- Padding between a child's forearm and the hard shell that anchors a prosthetic hand; worn all day, with sweat.
- Datum: wrist axis, x up the forearm.
- Shell: its back runs from x = 11.6 to 78, with the inner face 14.2 mm above the axis. Its front edge rakes forward down the sides, to x = 10 at 10 mm above the axis. Across the back it curves at 31 mm radius, then turns down over shoulders that open from about 8 mm radius at the front to 23 at the rear.
- Strap slots pass through the shell's sides at the height of the axis, 2.8 mm high; they must stay open.
- The arm's back lies 11 mm above the axis.
- In the hardest grip, 3 N m tips the shell forward against the rear strap 50 mm behind its front edge. The hand also pushes the palm down with 86 N, which the wrist pins pass to the shell 61 mm ahead of that strap. So the edge presses on the wrist with (3000 + 86 × 61) / 50 = 165 N.
- 50 a year, to each wearer's size.

There are 3 mm between arm and shell, so the pad is 3 mm foam, cut from self-adhesive sheet. A flat blank that rolls into place needs no mould, which suits a different size each time.

The 165 N comes on the shell's front edge, so the pad must start ahead of it. A start at x = 11 would be 0.6 mm ahead of the edge in the middle, but at the pad's two front corners the hard edge would stand 1 mm ahead of the foam, bare. So the pad starts at x = 8, which is 3.6 mm ahead of the edge in the middle and 2 mm at the corners, and runs 67 mm back to x = 75. Whether 3 mm of foam spreads 165 N well enough for a child's wrist is still to be tried at the fitting, working up from a light grip.

The shell widens up the arm and the blank follows. It wraps 35° to each side at the front and 58° at the rear, about 34 and 54 mm wide when laid flat. Its glued face stops more than 1 mm above the strap slots. One bend of 24.5 mm radius either side of a 4 mm flat lies close to the shell's changing curve, and the foam takes up the difference.

CAD program (FreeCAD, mm):

```python
"""Gauntlet liner. In the gauntlet's back, and over the front edge that bears on the wrist.

Drawn from its own front edge and glued top: the origin here lies at x = 8, 14.2 above the wrist axis.
"""

import math

import FreeCAD as App
import Part
from FreeCAD import Vector

LINER_T = 3
CUFF_LINER_X, CUFF_LINER_FLAT, CUFF_LINER_R = (8, 75), 4, 24.5      # it starts ahead of the shell's raked edge, at the corners too
CUFF_LINER_WRAP = (35, 58)   # degrees to each side, at the front and at the rear


def liner_section(x, flat, radius, wrap):
    """A flat middle and two rolled sides; the origin is on top."""
    def point(r, angle, side):
        a = math.radians(angle)
        return Vector(x, side * (flat / 2 + r * math.sin(a)), -radius + r * math.cos(a))

    def arc(r, side, start, end):
        return Part.Arc(point(r, start, side), point(r, wrap / 2, side), point(r, end, side)).toShape()

    def line(a, b):
        return Part.LineSegment(a, b).toShape()

    inner = radius - LINER_T
    return Part.Wire([
        line(point(radius, 0, -1), point(radius, 0, 1)),
        arc(radius, 1, 0, wrap),
        line(point(radius, wrap, 1), point(inner, wrap, 1)),
        arc(inner, 1, wrap, 0),
        line(point(inner, 0, 1), point(inner, 0, -1)),
        arc(inner, -1, 0, wrap),
        line(point(inner, wrap, -1), point(radius, wrap, -1)),
        arc(radius, -1, wrap, 0),
    ])


length = CUFF_LINER_X[1] - CUFF_LINER_X[0]
flat = CUFF_LINER_FLAT
radius = CUFF_LINER_R
wraps = CUFF_LINER_WRAP

near, far = wraps
sections = [liner_section(length * f, flat, radius, near + (far - near) * f)
            for f in (0, 1 / 3, 2 / 3, 1)]
pad = Part.makeLoft(sections, True, False, False, 8)

result = pad
Part.show(result)
```
